We need the rear side wall of a carrier's hull, which also holds the track drive. Datum is the sprocket's axis, x forward, z up.

- A bearing housing sits on the outer face: 150 mm square flange, 133.6 mm spigot, four M12 bolts on a 118 mm square. A gearbox covers the inside, 14 mm behind the plate.
- A 50 mm square cross tube, corners R6, passes through at x 206, z -25.
- A 3.4 mm side sheet joins at x 246, from z -53 to 251.
- A sump pan meets the inner face: flat at z -101 as far as x 101, then rising at 35° to z -53.
- A control panel closes the rear, on a foam gasket squeezed to 2.8 mm. The gasket's inner face passes x -94 at z -101 and leans out by 9°.

The sprocket can carry 7.4 kN, 165 mm outside the plate, and 440 N m of torque. Outdoor use, 240 a year.

7.4 kN at 165 mm tips the housing with 1.22 kN m. Shared by two bolts 118 mm from the other pair, that is about 5.2 kN a bolt. Nuts cannot be reached behind the gearbox, so the plate itself must hold the threads. That settles 12.7 mm of S355, about one bolt diameter of M12 thread.

The outline is laser-cut. The 134 mm bore is then milled, because it seats the housing, and it leaves the spigot 0.4 mm of play for distortion from welding. The bolt holes are opened up and tapped.

The rear edge leans with the panel. The lower edge follows the sump but stays below its ramp, so the pan's end always meets flat plate and can be welded there. The opening for the cross tube is 50.5 mm square with R6 corners. It is set 0.25 mm low, so the plate rests on the tube and has 0.25 mm of play at each side. Outer edges are broken by 0.3 mm for the hands.

CAD program (CadQuery, mm):

```python
"""Drive plate. The rear of the hull's side, about the sprocket's axis. Both plates are held on one dummy shaft for welding.
Drawn flat: y here is the hull's z, up, and the thickness runs along z."""

from math import radians, tan
import cadquery as cq

SHEET_T = 3.04
BLOCK_T = 12.7
EDGE_BREAK = 0.3  # on the cut edges that a hand meets; pieces too large to tumble are brushed to it before the coat
SIDES = (-1, 1)  # the signs of the bolt pattern's corners
DECK_TOP = 500
RIM = 50
RIM_TOP = DECK_TOP - SHEET_T
RIM_BOTTOM = RIM_TOP - RIM
WALL_TOP, WALL_JOINT, DRIVE_T = RIM_BOTTOM - BLOCK_T, -360, BLOCK_T
FLOOR_Z, SUMP_Z = 130, 82
FLOOR_TOP = FLOOR_Z + SHEET_T
CROSS, CROSS_WALL, CROSS_X, CROSS_PLAY = 50, 4, (-400, 375), 0.25
CROSS_Z = FLOOR_TOP + CROSS / 2
PANEL_X = -700
PANEL_LEAN = 9
RAMP_X = -505
RAMP = 35
TRACK_OUT = 175
WHEEL_LIFT = 8
SPROCKET_X = -606
AXLE_Z = TRACK_OUT + WHEEL_LIFT
FLANGE_BOLTS = 118
SPIGOT_D = 134


def square_pattern(side):
    return [(a * side / 2, b * side / 2) for a in SIDES for b in SIDES]


def panel_x(z):
    return PANEL_X - (z - SUMP_Z) * tan(radians(PANEL_LEAN))


ramp_top = RAMP_X + (FLOOR_Z - SUMP_Z) / tan(radians(RAMP))
outline = [(PANEL_X, SUMP_Z), (RAMP_X + 20, SUMP_Z), (ramp_top + 50, FLOOR_Z - 14), (WALL_JOINT, FLOOR_Z - 14), (WALL_JOINT, WALL_TOP), (panel_x(WALL_TOP), WALL_TOP)]
cross_hole = (
    cq.Workplane("XY")
    .center(CROSS_X[0] - SPROCKET_X, CROSS_Z - CROSS_PLAY - AXLE_Z)
    .rect(CROSS + 2 * CROSS_PLAY, CROSS + 2 * CROSS_PLAY)
    .extrude(DRIVE_T)
    .edges("|Z")
    .fillet(1.5 * CROSS_WALL)
)

result = (
    cq.Workplane("XY")
    .polyline([(x - SPROCKET_X, z - AXLE_Z) for x, z in outline])
    .close()
    .extrude(DRIVE_T)
    .faces("|Z")
    .edges()
    .chamfer(EDGE_BREAK)
    .cut(cross_hole)
    .faces(">Z")
    .workplane(origin=(0, 0, 0))
    .hole(SPIGOT_D)
    .pushPoints(square_pattern(FLANGE_BOLTS))
    .hole(12)
)
```
